A drone's rear arm folds by hand about a 4 mm pin. This part is the arm's inner end. The datum is the pin's axis, midway between two lugs 16 mm apart.

- Two flanged bushes, 6.1 mm outside, 5 long, with flanges 9 × 0.8 mm, are pressed in from both faces.
- The arm is a tube of 10 mm, starting 12 mm from the axis and cross-drilled for a 2 mm pin at 31 mm.
- Three 1.6 mm wires leave the tube near the pin, on the folding side, through an oval silicone bushing, 8 × 6 mm outside, that is glued into this part.
- Walls stop the arm's flanks 7 mm from its centre line, open and after 110° of folding.
- A sprung wedge with a 2.5 mm round edge presses toward the axis with 50 N, at 202° from the open arm, counted toward folding. It must hold both end positions.
- The housing leaves a radius of 9.6 mm round the pin.
- Load: 30 N sideways, 195 mm out.
- One design for left and right; 600 a year.

The wedge rubs on this part at every folding, and 5.85 N m passes through it into the stops. I mill it from 7075 bar and hard anodise it, so that the rim lasts against the wedge.

The body is 14 mm square, which puts its flanks on the stops. With two 0.8 mm flanges it fills 15.6 of the 16 mm between the lugs. Round the pin it becomes a 9 mm radius with two rounded notches, about 1.4 mm deep. Each is set 3° past its end position, so the wedge rests on a flank and keeps pressing the arm against its stop. The crests are rounded for the wedge to ride over.

The tube's socket is 10.2 mm wide and 24 deep, for bonding, with 1.9 mm of wall at the flats. A cross hole takes the pin. From 18 mm outward, 3 mm chamfers remove idle corners.

The wires leave by an 8 × 6 mm window. Everything is symmetrical about the middle plane, so the part turned over serves the other side.

The model, in build123d:

```python
"""Rear root."""

import math
from build123d import *

REAR = dict(hinge=(51, 88, 34), sweep=22, fold=110, tilt=4, rise=0, twist=-4, lean=3, reach=195, root=36,
            kerb=(15.5, 6.5))
ROOT_SIZE = 14
KNUCKLE = 9
ROOT_CHAMFER = 3
ROOT_CHAMFER_FROM = 18
SOCKET_D = 10.2
ROOT_SEAT = 12
POD_SOCKET = 46
CLOCK_SEAT = 2.03
CLOCK_FROM_END = 5
WIRE_WINDOW, WIRE_WINDOW_HEIGHT, WIRE_WINDOW_FLOOR = (5.5, 13.5), 6, 2.4
BUSH_D = 6
NOTCH_DEPTH, NOTCH_SLOPE, NOTCH_ROUND, NOTCH_CREST, NOTCH_LEAD = 1.8, 32, 2.2, 1, 3
ADD = Mode.ADD
CUT = Mode.SUBTRACT
HERE = Location()


def outline(corners, grow=0):
    """A face through corners (u, v) or (u, v, radius)."""
    face = Face(Wire.make_polygon([c[:2] for c in corners]))
    for u, v, radius in (c for c in corners if len(c) > 2 and c[2]):
        face = face.fillet_2d(radius, [face.vertices().sort_by_distance((u, v, 0))[0]])
    return Face(face.outer_wire().offset_2d(grow, kind=Kind.INTERSECTION)) if grow else face


def oblong(u0, u1, v0, v1, radius=0):
    return outline([(u0, v0, radius), (u1, v0, radius), (u1, v1, radius), (u0, v1, radius)])


def disc(d, at=(0, 0)):
    return Face(Wire.make_circle(d / 2, Plane(origin=(*at, 0))))


def polar(r, degrees):
    return r * math.cos(math.radians(degrees)), r * math.sin(math.radians(degrees))


def across(axis, at):
    return {"x": Plane.YZ.offset(at), "y": Plane.XZ.offset(-at), "z": Plane.XY.offset(at)}[axis].location


def prism(axis, sketch, start, end, mode=ADD, on=HERE):
    way = Vector(*(axis == k for k in "xyz"))
    faces = [on * across(axis, start) * face for face in (sketch if isinstance(sketch, list) else [sketch])]
    extrude(faces, amount=end - start, dir=(on * Location(way)).position - on.position, mode=mode)


def rod(axis, d, start, end, spots=((0, 0),), mode=ADD, on=HERE):
    prism(axis, [disc(d, spot) for spot in spots], start, end, mode, on)


def turned(profile, mode=ADD, on=HERE):
    """A profile (radius, z) or (radius, z, fillet), revolved about z."""
    revolve(on * Plane.XZ.location * outline(profile), axis=Axis.Z.located(on), mode=mode)


def plunger_angle(arm):
    """Where the wedge stands round the pin, in degrees from the open arm toward folding."""
    return 180 + abs(arm["sweep"])


def root_outline(arm):
    """The knuckle with a notch for each end of the swing; the plunger rests a little short of either bottom."""
    half, apex = ROOT_SIZE / 2, KNUCKLE - NOTCH_DEPTH
    flank = polar(8, 90 - NOTCH_SLOPE)
    notch = outline([(apex, 0, NOTCH_ROUND), (apex + flank[0], flank[1]), (apex + flank[0], -flank[1])])
    with BuildSketch() as sketch:
        Circle(KNUCKLE)
        for angle in (plunger_angle(arm) + NOTCH_LEAD, plunger_angle(arm) - arm["fold"] - NOTCH_LEAD):
            add(Rot(Z=angle) * notch, mode=CUT)
        fillet([v for v in sketch.vertices() if abs(math.hypot(v.X, v.Y) - KNUCKLE) < 0.01 and v.X < KNUCKLE - 0.01], NOTCH_CREST)
        add(oblong(0, arm["root"], -half, half))
        fillet([v for v in sketch.vertices() if abs(abs(v.Y) - half) < 0.01 and 1 < v.X < KNUCKLE], NOTCH_ROUND)
    return sketch.sketch.face()


def wire_window(inset=0):
    (near, far), half = WIRE_WINDOW, WIRE_WINDOW_HEIGHT / 2 - inset
    return oblong(near + inset, far - inset, -half, half, 2.2 - inset)


def clock_pins(arm):
    """How far along the arm its two pins stand; both enter from the side to which it folds."""
    return arm["root"] - CLOCK_FROM_END, arm["reach"] - POD_SOCKET + CLOCK_FROM_END


arm = REAR

half = ROOT_SIZE / 2
with BuildPart() as part:
    prism("z", root_outline(arm), -half, half)
    for s in (1, -1):  # the shank's four chamfers run out as the cutter leaves them
        for t in (1, -1):
            on = Pos(ROOT_CHAMFER_FROM, s * (half + 0.5), t * (half - ROOT_CHAMFER - 0.5)) * Rot(X=90 - 90 * t)
            turned([(0, 0), (4, 4), (0, 4)], CUT, on)
            prism("x", outline([(0, 0), (4, 4), (-4, 4)]), 0, arm["root"], CUT, on)
    rod("z", BUSH_D, -half, half, mode=CUT)
    rod("x", SOCKET_D, ROOT_SEAT, arm["root"], mode=CUT)
    prism("y", wire_window(), -WIRE_WINDOW_FLOOR, KNUCKLE, CUT)
    rod("y", CLOCK_SEAT, 0, half, [(clock_pins(arm)[0], 0)], CUT)
    turned([(0, arm["root"] - 0.4), (SOCKET_D / 2, arm["root"] - 0.4), (SOCKET_D / 2 + 0.4, arm["root"]), (0, arm["root"])],
           CUT, Rot(Y=90))
    for s in (1, -1):
        turned([(0, half - 0.3), (BUSH_D / 2, half - 0.3), (BUSH_D / 2 + 0.3, half), (0, half)], CUT, Rot(X=90 - 90 * s))

result = part.part
```
